When a pool robot's pump stops, the leaves in its basket must not fall back out through the inlet. The inlet is a slot of 205 × 22 mm in a level plastic wall 2 mm thick. Measured from a row of three 4.2 mm holes, 80 mm apart and centred on the slot, the slot runs from 6.5 to 28.5 mm toward the front. The wall's top is free to about 33 mm in front of the holes, 6 mm behind them and 109 mm to each side. A valve is wanted that opens to the upward flow of 16 m³/h with little resistance and closes without power, in chlorinated water, for years. The robot has one; 30,000 are made a year.

The water passes the slot at about 1 m/s, which gives 0.5 kPa, or some 2 N over the whole opening. That is enough to lift a soft sheet, so the valve is one flat flap that bends beside its own fixing.

I press it from silicone, which stays supple and takes little permanent set after long hours held open. The sheet is 214 × 37 mm and 1.5 mm thick. By simple beam bending, 2 N would deflect it by more than its own length, so in practice it folds well clear of the flow. When the flow stops, it springs back and lies on the wall. It laps the slot by 4 mm in front and 4.5 mm at each end.

Three mushroom plugs are part of the piece. They pull through the holes from above and lock under the 2 mm wall, so there are no screws to catch hair. The heads alone would give nothing to pull on: when the 5.8 mm head meets the 4.2 mm hole, its tip is still 0.7 mm short of the wall's underside, and a soft plug swells and jams when it is pushed. So each tip runs on into a tail 2.4 mm thick and 15 mm long, of which 14 mm then hangs below the wall for a pair of pliers. The tail is trimmed off after fitting. The soft heads strip out of the mould without slides.

The model, in CadQuery:

```python
"""Inlet flap."""

import cadquery as cq

INLET_Y = -74
BASKET_WALL = 2
FLAP_PLUG_Y = -56.5
FLAP_PLUGS = (-80, 0, 80)


def flap_plug(grip):
    """A mushroom for a hole of 4.2 in a wall as thick as grip, with a tail of 15 to pull it through by, which is trimmed off after fitting."""
    profile = [
        (0, 0),
        (2, 0),
        (2, -grip),
        (2.9, -grip),
        (2.9, -grip - 0.6),
        (1.2, -grip - 3),
        (1.2, -grip - 18),
        (0, -grip - 18),
    ]
    return cq.Workplane("XZ").polyline(profile).close().revolve(360, (0, 0), (0, 1))


def make_inlet_flap():
    """Lifts with the flow, and keeps the debris in when the pump stops."""
    y0, y1 = INLET_Y - 15 - FLAP_PLUG_Y, 4.5
    flap = (
        cq.Workplane("XY")
        .center(0, (y0 + y1) / 2)
        .rect(214, y1 - y0)
        .extrude(1.5)
        .edges("|Z")
        .fillet(3)
    )
    plug = flap_plug(BASKET_WALL)
    for x in FLAP_PLUGS:
        flap = flap.union(plug.translate((x, 0, 0)))
    return flap


result = make_inlet_flap()
```
